This is the tread of a warehouse robot's drive wheel. It runs on dry concrete at up to 192 rpm and must grip without marking out soft spots under a parked load.

The steel core is 110 mm in diameter and 50 wide, with 0.5 mm chamfers. The axle is 75 mm above the floor. A sheet guard goes round the wheel at a radius of 80 mm, and a side panel passes 4 mm outside the core's outer face.

The wheel normally carries 1.8 kN. On a crest it can reach 5.7 kN for a moment. The hardest stop puts 75 N m through it. Yearly need: 400.

Axle height fixes the outside at 150 mm, so the tread is 20 thick, and it is as wide as the core, 50. That leaves 5 mm to the guard and 4 to the panel.

I choose polyurethane rubber of 93 Shore A, hard enough to carry the parked load, and mould it directly on the core. No rim or clamp is needed, because the bond has plenty of area: 75 N m at a radius of 55 is 1.4 kN over 17 300 mm², or 0.08 MPa.

The tread has 68 cross grooves, 2 wide and 3 deep, which leaves 17 mm of solid rubber beneath them. They run straight across, so a mould that parts in the middle of the tread releases them to both sides.

The model, in CadQuery:

```python
"""Tyre."""

import cadquery as cq

WHEEL_D = 150
WHEEL_W = 50
CORE_D = 110
TREAD_GROOVES, TREAD_GROOVE = 68, 2
CHAMFER = 0.5


core = (
    cq.Workplane("XY")
    .circle(CORE_D / 2)
    .extrude(WHEEL_W)
    .faces("|Z")
    .edges()
    .chamfer(CHAMFER)
)

grooves = (
    cq.Workplane("XY")
    .polarArray(WHEEL_D / 2, 180 / TREAD_GROOVES, 360, TREAD_GROOVES)
    .rect(3 * TREAD_GROOVE, TREAD_GROOVE)
    .extrude(WHEEL_W)
)

tyre = cq.Workplane("XY").circle(WHEEL_D / 2).extrude(WHEEL_W).cut(grooves).cut(core)

result = tyre
```
